This lid closes the hull of an underwater inspection crawler and carries its camera turret and connectors. Positions are (x rearward, y right) from the lid's centre, in mm.
- Hull rim: 426 x 208, corners R6, opening 384 x 166. M5 threads at x 0, ±101, ±202 with y ±94, and at (±202, 0). The rim holds the seal cord.
- Turret: 40 mm spigot at the centre, eight M4 on a 94 circle.
- Pan drive below: M4 at x -16 and 32, y ±22.
- Connectors, for panels up to 8 thick: 16 mm D stems, flat 7 from centre, at (120, -45) facing 4° and (138, -14) facing 95°; M10 x 1 at (157, 41) and (146, 62).
- Tether foot: M6 at (179, -13.5) and (203, -13.5), 500 N rearward.
- Tether support: M5 at (111, -66) and (124, -66).
- Lifting eye: M6 at (-188, -76), 500 N upward.
- Accessory: M4 at (82, -67).
- Water pressure 0.25 MPa; 25 lids a year.

The lid has to hold deep threads in some places and thin-panel connectors in others. I mill it from 6061-T6 plate, sealing face first, and hard anodise it. No pattern or mould has to be paid off over 25 lids.

It is 14 mm thick, with two pockets from below that leave 6 mm. The connectors stand in the rear pocket, where their short stems reach through. That pocket stops at x 170 and y -61, so the tether foot and its support keep full thickness under their threads. The middle stays solid for the turret above and the pan drive below.

All screw threads are blind. The deepest, M6, leaves about 1.6 mm of metal, so no screw needs a seal.

Taken as a freely supported strip 166 wide, the 6 mm skin sees 0.75 × 0.25 × (166/6)² = 143 MPa, against a yield of about 276. The stress rises locally at the D holes, so a pressure test must confirm them. A 1 mm lead-in at the centre bore protects the turret's O-ring.

The part in CadQuery (millimetres):

```python
"""Lid. x and y start at its centre, z at the ground under the crawler: the sealing face is at z 121, the top at 135."""

import math
import cadquery as cq

PITCH = {3: 0.5, 4: 0.7, 5: 0.8, 6: 1}
CLEAR = {3: 3.4, 4: 4.5, 5: 5.5, 6: 6.6}
PORT = 10
HULL_L, HULL_W, HULL_R = 426, 208, 6
RIM_Z = 121
LID_Z = 135
LID_EDGE = 3
LID_PITCH, LID_SCREW_Y = 101, 94
LID_SCREWS = [(k * LID_PITCH, s * LID_SCREW_Y) for k in range(-2, 3) for s in (1, -1)] + [(s * 2 * LID_PITCH, 0) for s in (1, -1)]
LID_POCKETS, LID_POCKET_R, LID_POCKET_Z = [((56, 170), (-61, 80)), ((-184, -56), (-80, 80))], 21, 129
EYE_AT, BLANK_AT = (-188, -76), (82, -67)  # lowering eye; blind thread for an accessory
TURRET_SCREW_R = 47
TURRET_SCREWS = 8
SPIGOT_D = 40
PAN_PLATE_SCREWS = [(x, y) for x in (-16, 32) for y in (-22, 22)]
LID_SOCKETS = [(157, 41), (146, 62)]  # video branch, rear camera
ELBOW_STEM = 16
ELBOW_FLAT = 7  # a flat on the stem sets its heading in a D hole
ELBOWS = [(120, -45, 4), (138, -14, 95)]  # tether and head loom: x, y, heading
FOOT_SCREWS = [(179, -13.5), (203, -13.5)]
STAY_Y = -66
ANCHOR_SCREWS = (111, 124)


def tapped(m, depth):
    """A blind thread from z = 0 downward, drilled two pitches deeper."""
    d = m - PITCH[m]
    drilled = depth + 2 * PITCH[m]
    return (
        cq.Workplane("XZ")
        .polyline([
            (0, 0),
            (m / 2, 0),
            (m / 2, -depth),
            (d / 2, -depth),
            (d / 2, -drilled),
            (0, -drilled - 0.18 * d),
        ])
        .close()
        .revolve(360, (0, 0, 0), (0, 1, 0))
        .val()
    )


def threads(points, m, depth):
    """Blind threads at the points of a workplane."""
    tool = tapped(m, depth)
    return points.eachpoint(lambda loc: tool.moved(loc))


def d_shape(d, flat, height):
    """A round with a flat toward +x."""
    y = math.sqrt((d / 2) ** 2 - flat**2)
    return (
        cq.Workplane("XY")
        .moveTo(flat, -y)
        .lineTo(flat, y)
        .threePointArc((-d / 2, 0), (flat, -y))
        .close()
        .extrude(height)
    )


lid = (
    cq.Workplane("XY", origin=(0, 0, RIM_Z))
    .rect(HULL_L, HULL_W)
    .extrude(LID_Z - RIM_Z)
    .edges("|Z")
    .fillet(HULL_R)
    .faces(">Z")
    .edges()
    .fillet(LID_EDGE)
)

for xs, ys in LID_POCKETS:
    pocket = (
        cq.Workplane("XY", origin=(sum(xs) / 2, sum(ys) / 2, RIM_Z))
        .rect(xs[1] - xs[0], ys[1] - ys[0])
        .extrude(LID_POCKET_Z - RIM_Z)
        .edges("|Z")
        .fillet(LID_POCKET_R)
    )
    lid = lid.cut(pocket)

elbow_d = ELBOW_STEM + 0.2
elbow_hole = (
    d_shape(elbow_d, elbow_d / 2 - (ELBOW_STEM / 2 - ELBOW_FLAT), LID_Z - LID_POCKET_Z)
    .edges("|Z")
    .fillet(2.1)
)
for x, y, heading in ELBOWS:
    lid = lid.cut(elbow_hole.rotate((0, 0, 0), (0, 0, 1), heading).translate((x, y, LID_POCKET_Z)))

lid = (
    lid.faces(">Z")
    .workplane(origin=(0, 0, LID_Z))
    .cskHole(SPIGOT_D, SPIGOT_D + 2, 90)
    .pushPoints(LID_SCREWS)
    .hole(CLEAR[5])
    .pushPoints(LID_SOCKETS)
    .hole(PORT)
)

top = cq.Workplane("XY", origin=(0, 0, LID_Z))
underside = cq.Workplane(cq.Plane(origin=(0, 0, RIM_Z), xDir=(1, 0, 0), normal=(0, 0, -1)))
lid = (
    lid.cut(threads(top.polarArray(TURRET_SCREW_R, 0, 360, TURRET_SCREWS), 4, 9.5))
    .cut(threads(top.pushPoints([BLANK_AT]), 4, 9.5))
    .cut(threads(top.pushPoints([(x, STAY_Y) for x in ANCHOR_SCREWS]), 5, 9.5))
    .cut(threads(top.pushPoints([EYE_AT, *FOOT_SCREWS]), 6, 9.5))
    .cut(threads(underside.pushPoints(PAN_PLATE_SCREWS), 4, 9.5))
)

result = lid
```
